Three cam-worked water valves steer the robot, each with one of these spools: 30 a year.

The spool slides in a blind 8 mm bore in a PVC block. Measure from its cam end, at rest. The block's face is at 15 mm and the bore's floor at 77. Along the bore lie a vent at 32, a cylinder port at 41, the feed at 49, a second cylinder port at 57 and a second vent at 66. The feed hole is 4 mm wide, the others 3.

At rest the feed must reach the port at 41 while the port at 57 is vented. Pushed in by 8 mm, the two change over. A return spring of 6 mm inside diameter stands on the bore's floor and needs 21.5 mm at rest.

Acetal cams push the tip; on one spool two cams meet at its centre line. The water is at up to 0.55 MPa and strained to 0.1 mm.

The lands do the switching, so their places come straight from the ports. Two lands, 5 mm wide, are centred at 37 and 53 mm. At rest the groove between them joins feed and first port; 8 mm further in, it joins feed and second port. Halfway, each land covers its 3 mm port with 1 mm to spare on either side.

I turn the spool from 316, which doesn't swell in water, and grind the guide and lands to 7.95, so the 0.05 mm gap in the bore lasts. The grooves are cut down to 5 mm diameter for the flow.

The front guide is 23.5 mm long, so 8.5 mm of it sits in the bore even at rest. The tip is rounded by 3.5 mm to ride the cam flanks, and keeps a small flat in the middle where two cams can meet. Behind the second land a 5 mm spigot, 6 mm long, centres the spring.

The part in build123d (millimetres):

```python
"""Spool."""

from math import radians, tan
from build123d import *

cam_base_r = 18
cam_top_r = 26
valve_gap = 33
valve_port = 34
spool_stroke = cam_top_r - cam_base_r
spool_d = 7.95
spool_neck = 5
spool_nose = 3.5
spool_land = 5
HANGING = (Align.CENTER, Align.CENTER, Align.MAX)
SIDES = (-1, 1)


def drill(bores):
    """Cuts the holes from the part that is being built."""
    for b in bores:
        with Locations(Plane(b.at, z_dir=-b.way)):
            Cylinder(b.d / 2, b.depth, align=HANGING, mode=Mode.SUBTRACT)
            if b.drilled > b.depth:
                Cylinder(b.core / 2, b.drilled, align=HANGING, mode=Mode.SUBTRACT)
            if b.recess:
                Cylinder(b.recess[0] / 2, b.recess[1], align=HANGING, mode=Mode.SUBTRACT)
            if b.sink:
                Cone(b.d / 2, b.sink / 2, (b.sink - b.d) / 2, align=HANGING, mode=Mode.SUBTRACT)
            if b.blind and not b.flat:
                with Locations((0, 0, -b.drilled)):
                    Cone(0, b.core / 2, b.core / 2 / tan(radians(59)), align=HANGING, mode=Mode.SUBTRACT)


def outline(corners, plane=Plane.XY):
    """A face through corners (u, v); a third number chamfers that corner, or rounds it if negative."""
    with BuildSketch() as sketch:
        with BuildLine():
            Polyline(*[c[:2] for c in corners], close=True)
        make_face()
        for u, v, size in (c for c in corners if len(c) > 2):
            corner = sketch.vertices().sort_by_distance((u, v, 0))[0]
            chamfer(corner, size) if size > 0 else fillet(corner, -size)
    face = sketch.face()
    return plane * (face if face.normal_at().Z > 0 else -face)


def turn(section):
    """Revolves a half section of (radius, z) corners."""
    revolve(outline(section, Plane.XZ), Axis.Z)


def groove(r, bottom_r, z, width):
    """The corners of a groove in a section that runs along +Z; a negative width for one that runs back."""
    return [(r, z - width / 2), (bottom_r, z - width / 2), (bottom_r, z + width / 2), (r, z + width / 2)]


spool_lands = [valve_gap - cam_base_r + valve_port - spool_stroke / 2 + s * spool_stroke for s in SIDES]
spool_end = spool_lands[1] + spool_land / 2
spool_section = [(0, 0), (spool_d / 2, 0, -spool_nose), *groove(spool_d / 2, spool_neck / 2, spool_lands[0] - spool_land / 2 - 5.5, 11), *groove(spool_d / 2, spool_neck / 2, sum(spool_lands) / 2, 2 * spool_stroke - spool_land),
                 (spool_d / 2, spool_end), (spool_neck / 2, spool_end), (spool_neck / 2, spool_end + 6, 0.5), (0, spool_end + 6)]
section = spool_section
bores = ()

with BuildPart() as piece:
    turn(section)
    drill(bores)

result = piece.part
```
